- Job: one finger of a toy arm's gripper; the opposite one is turned over.
- Datum: its root pin, with x straight ahead and y outward. The gripper's middle line lies at y −8.
- Root pin: 4.5 mm, upright, fixed in the head. The finger turns on it from 7° inward to 45° outward.
- A second upright 4.5 mm pin at (10, 26) drives it, and turns in it.
- An upright pad plate, 3 mm thick and 32 mm long, sits against it with its back at y 11, centred at x 90. The plate has a level slot 12.2 × 3.2 mm there. Foam is stuck over the plate's inner face, so nothing may stand proud of it.
- Loads: about 2 N at the pad, sideways, and half of a 50 g load, downward.
- Needed: 40,000 a year, for children to glue.

Two upright pins and a level slot put the whole finger in one plane. It is routed from 3 mm plywood, and the same piece turned over makes the other hand.

Both holes are 4.9 mm, since both pins turn in them. The driving pin lies 26 mm out, so the finger first runs outward round it, then bends back to the pad in one curve. At x 35 it is 11.5 mm deep. There 2 N at the pad makes 110 N·mm, under 2 N/mm².

From x 74 to 105 the inner edge is straight, to back the pad plate. A tab 12 mm long stands out 2.9 mm from it, 0.1 mm less than the plate's thickness, so the foam lies flat. The tip tapers to 4 mm. The curved inner edge carries four blunt teeth. The tab's outer corners have a 0.5 mm lead-in and its inner ones a relief, so that the plate seats.

CAD program (build123d, mm):

```python
"""Finger."""

from math import atan2, cos, degrees, radians, sin
from build123d import *

PLY = 3  # routed, as the shop has no die for plywood
GLUE_LINE = 0.1
LEAD_IN = 0.5
RUNNING_HOLE = 4.9
CORNER_R = 1
RELIEF_R, RELIEF_OFFSET = 0.8, 0.7  # the router's relief in each inside corner
FINGER_EYE_R = 6.5
ELBOW = Vector(10, 26)
FINGER_BACK = [(-4.5, 12), (0.5, 25), (8.5, 33), (20, 35), (35, 35.5), (50, 33), (64, 27.5), (74, 21.5)]
FINGER_BELLY = [(8, 8), (13, 17), (22, 22.5), (35, 24), (48, 22.5), (62, 18)]
FINGER_SLOPES = (85, -35)  # of both edges, at the root and toward the tip
FINGER_TIP, FINGER_TIP_W, FINGER_TAB_L = 105, 4, 12
TEETH_AT, TOOTH_W, TOOTH_H = (0.36, 0.52, 0.68, 0.84), 5, 2  # shares of the belly's length
PAD_X, PAD_Y = 90, 11  # middle of the pad plate's back
PAD_W = 32


def polar(radius, angle):
    return Vector(radius * cos(radians(angle)), radius * sin(radians(angle)))


def turned(point, angle):
    return point.rotate(Axis.Z, angle)


def bearing(vector):
    return degrees(atan2(vector.Y, vector.X))


def contour(*corners):
    """A face within straight edges; a corner is (x, y), or (x, y, radius) if it is rounded."""
    with BuildSketch(mode=Mode.PRIVATE) as sketch:
        with BuildLine():
            FilletPolyline([c[:2] for c in corners], radius=[c[2] if len(c) > 2 else 0 for c in corners], close=True)
        make_face()
    return sketch.sketch.face() if sketch.sketch.face().normal_at().Z > 0 else -sketch.sketch.face()


def holes(diameter, *places):
    with Locations(*places):
        Hole(diameter / 2)


def ease_corners(sheet, profile):
    """Gives each square outside corner of a sheet a lead-in, and each inside one a relief, so that tabs enter and seat."""
    face, outside, reliefs = profile.sketch.face(), [], []
    for corner in map(Vector, face.vertices()):
        ways = [e.tangent_at(end) * (1 - 2 * end) for e in face.edges() for end in (0, 1) if (e @ end - corner).length < 1e-4]
        if abs(ways[0].dot(ways[1])) < 0.5:
            centre = corner + (ways[0] + ways[1]).normalized() * RELIEF_OFFSET
            if face.is_inside(centre):
                outside.append(sheet.edges().filter_by(Axis.Z).sort_by_distance(corner)[0])
            else:
                reliefs.append(centre)
    if outside:
        chamfer(outside, LEAD_IN)
    if reliefs:
        holes(2 * RELIEF_R, *reliefs)


heel = (PAD_X - PAD_W / 2, PAD_Y)
along, onward = (polar(1, slope) for slope in FINGER_SLOPES)
with BuildPart() as finger:
    with BuildSketch() as profile:
        with BuildLine():
            back = Spline(turned(along, 90) * FINGER_EYE_R, *FINGER_BACK, tangents=(along, onward))
            belly = Spline(turned(along, -90) * FINGER_EYE_R, *FINGER_BELLY, heel, tangents=(along, onward))
            ThreePointArc(back @ 0, -along * FINGER_EYE_R, belly @ 0)
            Polyline(back @ 1, (FINGER_TIP, PAD_Y + FINGER_TIP_W), (FINGER_TIP, PAD_Y), heel)
        make_face()
        with Locations((PAD_X, PAD_Y)):
            Rectangle(FINGER_TAB_L, 2 * (PLY - GLUE_LINE))
        with Locations(*[Location(belly @ share, bearing(belly % share)) for share in TEETH_AT]):
            add(contour((-TOOTH_W, TOOTH_H), (0, -TOOTH_H, CORNER_R), (TOOTH_W, TOOTH_H)))
    extrude(amount=PLY)
    holes(RUNNING_HOLE, (0, 0), ELBOW)
    ease_corners(finger, profile)

result = finger.part
```
